- Left wall of a cold saw's floor cabinet, 710 mm deep and 600 mm wide outside. Datums: cabinet underside, front face and middle plane.
- On top lies a tray with its underside at 845 mm; its edges are bent to 6 mm outside radius.
- Front and rear have openings 350 mm wide; a 344 mm drawer passes the front one. Flat 3 mm panels close them higher up.
- Two crossbars under the tray end on the wall, 123 and 490 mm from the front. Load: 2.7 kN down.
- A stock roller 90 mm outside carries up to 1 kN. Its M6 screws sit 220 and 380 mm from the front, at 771 and 801 mm, in a tapped pad inside, 200 mm long.
- Rear cover: M6 screws 190 mm from the middle, at 63, 288 and 513 mm, in a tapped strip inside.
- Lines pass at 773 mm: M20, G1/4 and M20 fittings, 570, 615 and 660 mm from the front.
- 150 yearly; wet surroundings.

One sheet can be the side wall and both left corners of the cabinet. I cut it from 3 mm S235 and bend it to a channel 710 mm long with 125 mm returns. The returns end 175 mm from the middle, which leaves the 350 mm openings, and they stiffen the two upright edges. The corners need no weld.

The crossbars' load is small for the section: 2,700 N on roughly 2,650 mm², at the row of holes, is about 1 MPa.

The roller asks far more of the sheet: 1,000 N at 90 mm bend it with 90 N·m. If the whole 710 mm width shared that, the stress would be 85 MPa; on a strip only as wide as the 200 mm pad it would be 300 MPa, over the 235 MPa at which S235 yields. The truth lies between, so the first cabinet must carry 1 kN on its roller before more are made. If the wall stays bent, the pad has to be 400 mm long, which brings even the strip down to 150 MPa.

The wall is 845.8 mm high, 0.8 mm more than the tray's underside. The tray's edge is rounded to 6 mm, and 3 mm in from the outside that curve has risen by 0.8 mm, so the wall's inner edge touches it and the joint can be welded.

The holes are cut with the outline. Those for M6 are 7 mm, to take up the scatter of a welded cabinet. The fittings get 20.3 mm for M20 and 13.5 mm for G1/4. Powder coating follows after welding.

CAD program (CadQuery, mm):

```python
"""Cabinet left.

z = 0 is the floor, 177 mm under the cabinet's underside; x = 0 lies 390 mm behind its front face, and y = 0 is its middle plane."""

import cadquery as cq

CASTOR_TOP = 160
PAD = (120, 100, 12)
RAIL_T = 5
RAIL_Z = CASTOR_TOP + PAD[2]
FRONT, BACK, SIDE = -390, 320, 300
PLATE = 3
BASE_Z = RAIL_Z + RAIL_T
TRAY_Z = 1022
WALL_TOP = TRAY_Z + 0.8  # where the walls meet the tray's bends
OPENING = 175
TRACK_HOLES = [(x, z) for x in (-170, -10) for z in (948, 978)]  # for the roller bracket, on either side
COVER_SCREW_Y = 190
COVER_SCREW_Z = (240, 465, 690)
COVER_SCREWS = [(COVER_SCREW_Y, z) for z in COVER_SCREW_Z]
WALL_LINES, WALL_LINE_Z = (180, 225, 270), 950  # motor cable, hose and control cable through the cabinet's left side


def rounded_block(inset, r):
    """A block from the opening to the side wall, with its two upright corners at the wall rounded."""
    return (
        cq.Workplane("XY", origin=(FRONT + inset, OPENING, BASE_Z))
        .box(BACK - FRONT - 2 * inset, SIDE - OPENING - inset, WALL_TOP - BASE_Z, centered=False)
        .edges("|Z and >Y")
        .fillet(r)
    )


# bent sheet, with an inside radius of one plate thickness
side = rounded_block(0, 2 * PLATE).cut(rounded_block(PLATE, PLATE))

wall = cq.Workplane("XZ", origin=(0, SIDE, 0))
side = side.cut(wall.pushPoints(TRACK_HOLES).circle(7 / 2).extrude(PLATE))

back = cq.Workplane("YZ", origin=(BACK, 0, 0))
side = side.cut(back.pushPoints(COVER_SCREWS).circle(7 / 2).extrude(-PLATE))

for x, d in zip(WALL_LINES, (20.3, 13.5, 20.3)):
    line_hole = cq.Workplane("XZ", origin=(x, SIDE, WALL_LINE_Z)).circle(d / 2).extrude(PLATE)
    side = side.cut(line_hole)

result = side
```
